Between a toy's worm wheel and its output wheel sits one part, free on a fixed 2 mm steel pin. Please design it for 100,000 a year.

All teeth are module 0.5, 20 degrees. Positions are along the pin from the case's middle plane. The driving pinion has 10 teeth with a profile shift of +0.3, is 8.5 mm away and can be met from 1.75 to 6.3 mm; we need 2.4 to 1 there. The driven wheel has 30 teeth with a shift of -0.3, is 10.42 mm away, spans 6.3 to 9.5 mm and has a tip radius of 7.9 mm; we need 2.5 to 1. Both neighbours are acetal.

The worm wheel shares the driving pinion's axis. It has a tip radius of 6.5 mm and spans -1.75 to 1.75 mm. The case's end faces are at -2.3 and 10.2 mm. The output wheel can see 52 mN m before a clutch slips. Greased, about 120 rpm.

The ratios fix 24 teeth and 12. A pinion of 12 teeth would be undercut below a shift of about 1 - 12/17 = 0.29, so I give it +0.3. The wheel gets -0.3, which matches the driving pinion's +0.3 and keeps that pair at its standard 8.5 mm.

The 24-tooth wheel overlaps both large neighbours in side view, so it must pass between them. It spans 2.4 to 5.6 mm: 0.65 mm from the worm wheel and 0.7 mm from the output wheel. The pinion runs on to 9.9 mm and covers the whole output wheel.

Beside the worm wheel only 8.5 - 6.5 = 2 mm of radius is left. There the gear is a plain sleeve of 3.6 to 3.7 mm that reaches to -2.0, so the gear is guided along 11.9 mm and floats 0.6 mm endwise.

It is moulded in PA6 to run on acetal. The bore is 2.12 mm, and 1.4 mm of wall stays under the pinion's teeth. At 52 mN m those teeth carry 52/7.5 = 6.9 N.

The model, in build123d:

```python
"""Middle gear."""

import math
from build123d import *

MODULE, BACKLASH, PRESSURE, SHIFT, TIP_CHANGE = 0.5, 0.08, 20, 0.3, 0.05
MIDDLE_WHEEL = 24
SECOND_PINION = 12
DEDENDUM = 1.4
GEAR_X = (-1.75, 1.75, 2.4, 5.6, 6.3, 9.5, 9.9)  # x of the gears' faces, the neighbours' included, in rising order
GEAR_BORE = 2.12
GEAR_SLEEVE = 3.6
SIDE = Plane.YZ  # sketches in y and z, pulled along x


def sin(angle):
    return math.sin(math.radians(angle))


def cos(angle):
    return math.cos(math.radians(angle))


def polar(radius, angle, about=(0, 0)):
    return about[0] + radius * cos(angle), about[1] + radius * sin(angle)


def half_section(steps):
    """The sketch of a round feature about x, through steps (x, diameter)."""
    with BuildSketch() as section:
        Polygon((steps[0][0], 0), *((x, d / 2) for x, d in steps), (steps[-1][0], 0), align=None)
    return section.sketch


def gear(teeth, shift, x, longer=0):
    """The sketch of an involute spur gear at x, with a tooth on +y and longer added to its tip radius."""
    pitch = MODULE * teeth / 2
    base, tip, root = pitch * cos(PRESSURE), pitch + MODULE * (1 + shift) + longer, pitch - MODULE * (DEDENDUM - shift)
    involute = lambda radius: math.degrees(math.sqrt((radius / base) ** 2 - 1) - math.acos(base / radius))
    thick = MODULE * (math.pi / 2 + 2 * shift * sin(PRESSURE) / cos(PRESSURE)) - BACKLASH / 2
    foot = max(base, root + 0.05)
    flank = [(radius, math.degrees(thick / 2 / pitch) + involute(pitch) - involute(radius)) for radius in (foot, (foot + tip) / 2, tip)]
    edges = []
    for k in range(teeth):
        angle, step = 360 / teeth * k, 360 / teeth
        rise, fall = ([polar(radius, angle + hand * half) for radius, half in flank] for hand in (-1, 1))
        floor = [fall[0], polar(root, angle + flank[0][1] + 0.5), polar(root, angle + step - flank[0][1] - 0.5), polar(foot, angle + step - flank[0][1])]
        edges += [Edge.make_three_point_arc(*rise), Edge.make_line(rise[2], fall[2]), Edge.make_three_point_arc(*fall[::-1])]
        edges += [Edge.make_line(a, b) for a, b in zip(floor, floor[1:])]
    return SIDE.offset(x) * Face(Wire(edges))


with BuildPart() as wheel:
    revolve(half_section([(GEAR_X[0] - 0.25, GEAR_SLEEVE), (GEAR_X[2], GEAR_SLEEVE + 0.1)]), Axis.X)
    extrude(gear(MIDDLE_WHEEL, -SHIFT, GEAR_X[2]), GEAR_X[3] - GEAR_X[2], (1, 0, 0))
    extrude(gear(SECOND_PINION, SHIFT, GEAR_X[3], -TIP_CHANGE), GEAR_X[6] - GEAR_X[3], (1, 0, 0))
    with Locations(SIDE.offset(GEAR_X[6])):
        Hole(GEAR_BORE / 2)

result = wheel.part
```
